This is the rod-end cover of a single-acting air cylinder, 150 a year. The datum is the barrel's end face. The barrel is 180 mm bore and 190 mm outside, and four 12 mm tie rods stand on a 150 mm square.

A 40 mm rod passes through. It needs a bronze bush, 46 mm outside and 50 mm long, and a wiper 48 mm across and 7 mm wide. A bellows clips over a 64 mm neck with an 18 mm cuff. Inside the barrel, 12 mm from the datum, sits a rod lock. It has a 112 mm face, four M10 threads on a 92 mm circle, and a 13 mm air stem 62 mm from the axis that must come out through the cover. Outside its face the lock stands 5 mm back, except for a 22 mm boss round the stem, flush with the face. The lock pulls or pushes with 20 kN.

The rod's side is open to the air through an M10x1 silencer. A link passes 97 mm above the rod's axis. Dust must stay out.

The cover guides the rod and anchors the lock; it holds no pressure. I saw it from 190 mm square 6061-T6 bar, so it reaches 95 mm from the axis and clears the link by 2 mm. It is then turned, drilled and anodised.

The plate is 30 mm thick, with a 179.8 mm spigot that enters the barrel by 12 mm and carries the lock. An O-ring on a 175 mm root keeps dust out. When the lock pushes outward, its 20 kN acts near 46 mm radius and the tie rods hold the cover at 106 mm. Across the bush and the stem hole this bends the plate with some 430 Nm, about 22 MPa.

The bush is longer than plate and spigot together, so it runs 8 mm into a neck of 64 mm. The neck is 55 mm long and also holds the wiper and the bellows' cuff. Between bush and wiper the bore is 41 mm, clear of the rod. The stem passes a 16 mm hole, which the lock's boss covers from inside against dust, and the silencer's thread lies a quarter turn away, where the lock stands back and lets the air pass.

The model, in build123d:

```python
"""Front cap. z = 0 is the plate's outer face; z points into the barrel, whose end face (the datum) is at z = 30, and y points away from the link."""

from functools import cache
from math import cos, radians, sin
from build123d import *

PORT = 10
PORT_PITCH = 1
CLEAR = {4: 4.5, 5: 5.5, 6: 6.6, 8: 9, 10: 11, 12: 13.5, 16: 17.5}
BORE = 180
END_CAP, END_CAP_T, END_CAP_CORNER = 190, 30, 252
CAP_SPIGOT = 12
CAP_ORING = (175, 3)
TIE_PITCH = 150
TIE_HOLE = 12.5
GLAND_D, GLAND_L = 64, 55
ROD_D, ROD_BUSH, WIPER, AIR_R = 40, (46, 50), (48, 7), 62
LOCK_CIRCLE = 92
LOCK_STEM_HOLE = 16
DOWNWARD = (Align.CENTER, Align.CENTER, Align.MAX)
FLIP = Rot(180, 0, 0)


def polar(r, angle):
    return r * cos(radians(angle)), r * sin(radians(angle))


def circle_of(d, count, start=0):
    return [polar(d / 2, start + 360 * k / count) for k in range(count)]


def corners(w, h):
    return [(x * w / 2, y * h / 2) for x in (-1, 1) for y in (-1, 1)]


def half_section(*steps):
    """The section of a turned piece, from corners (diameter, z) or (diameter, z, chamfer)."""
    spots, outline = [Vector(s[0] / 2, s[1]) for s in steps], []
    for k, step in enumerate(steps):
        here, beside = spots[k], (spots[k - 1], spots[(k + 1) % len(steps)])
        outline += [here + (other - here).normalized() * step[2] for other in beside] if len(step) > 2 else [here]
    with BuildSketch(Plane.XZ) as sketch:
        Polygon(*outline, align=None)
    return sketch.sketch


def holes(points, d):
    with Locations(*points):
        Hole(d / 2)


def sink(places, d, depth):
    with Locations(*places):
        Cylinder(d / 2, depth, align=DOWNWARD, mode=Mode.SUBTRACT)


TIES, LOCK_SCREWS = corners(TIE_PITCH, TIE_PITCH), circle_of(LOCK_CIRCLE, 4, 45)
CAP_RING_Z = END_CAP_T + CAP_SPIGOT / 2


def end_cap_spigot():
    """From the barrel's seat to the spigot's end, with the groove for its O-ring."""
    d, root, end = BORE - 0.2, CAP_ORING[0], END_CAP_T + CAP_SPIGOT
    return [(END_CAP_CORNER, END_CAP_T), (d, END_CAP_T), (d, CAP_RING_Z - 2), (root, CAP_RING_Z - 2), (root, CAP_RING_Z + 2), (d, CAP_RING_Z + 2), (d, end, 1)]


@cache
def make_front_cap():
    top, way = END_CAP_T + CAP_SPIGOT, ROD_D + 1
    with BuildPart() as p:
        revolve(half_section(
            (WIPER[0], -GLAND_L, 0.5), (GLAND_D, -GLAND_L, 1), (GLAND_D, 0), (END_CAP_CORNER, 0), *end_cap_spigot(), (ROD_BUSH[0], top, 0.5),
            (ROD_BUSH[0], top - ROD_BUSH[1]), (way, top - ROD_BUSH[1]), (way, WIPER[1] - GLAND_L), (WIPER[0], WIPER[1] - GLAND_L)))
        Box(END_CAP, END_CAP, 200, mode=Mode.INTERSECT)
        holes(TIES, TIE_HOLE)
        holes(LOCK_SCREWS, CLEAR[10])
        holes([(-AIR_R, 0)], LOCK_STEM_HOLE)
        holes([(0, AIR_R)], PORT - PORT_PITCH)  # the rod's side breathes through a silencer
        sink([Pos(0, AIR_R, 0) * FLIP], PORT, 11)
    return p.part


result = make_front_cap()
```
